- Pivot for the steel latch of a circuit breaker, fixed in a moulded plate.
- Plate: hole of diameter 1.585, 2.6 mm deep right through. Datum is the far face; the pin may not stand out there.
- Latch: 1.21 mm thick, hole 1.7 mm, lying on the plate's near face. It must turn freely through 67° and not lift off.
- A wire link crosses above, its underside 5.1 mm from the datum.
- Load: about 20 N across the pin, at the middle of the latch; 20,000 operations.
- Yearly need: 200,000.

The pin is pressed in from the latch's side and has to keep the latch on, so it wants a head at one end and a straight shank at the other. Cold heading makes that in one blow from C10C wire; the length in the plate is then knurled.

The shank is 1.6 mm: 0.015 mm tight in the plate and 0.1 mm free in the latch. The load acts 0.7 mm above the plate, so bending is 20 × 0.7 = 14 N mm, or 35 MPa, which soft steel carries easily.

The head's underside is at 4.05 mm. That leaves the latch 0.24 mm of end float. The head is 3 mm across and 0.6 mm thick, so its top, at 4.65 mm, passes 0.45 mm under the link. The other end tapers to 1.2 mm, to find the hole.

The part in build123d (millimetres):

```python
"""Latch pin."""

from build123d import *

LATCH_PIN_D = 1.6


def outline(*corners):
    """A polygon; a third number rounds that corner."""
    with BuildSketch() as sketch:
        Polygon(*[tuple(c)[:2] for c in corners], align=None)
        for x, y, radius in (c for c in corners if isinstance(c, tuple) and len(c) == 3):
            fillet(sketch.vertices().sort_by_distance((x, y))[0], radius)
    return sketch.sketch


def revolved(*corners):
    with BuildPart() as part:
        revolve((Plane.XZ * outline(*corners)).face(), Axis.Z)
    return part.part


LATCH_PIN_SECTION = [(0, 0), (0.6, 0), (LATCH_PIN_D / 2, 0.35), (LATCH_PIN_D / 2, 4.05), (1.5, 4.05), (1.5, 4.45), (1.3, 4.65), (0, 4.65)]

result = revolved(*LATCH_PIN_SECTION)
```
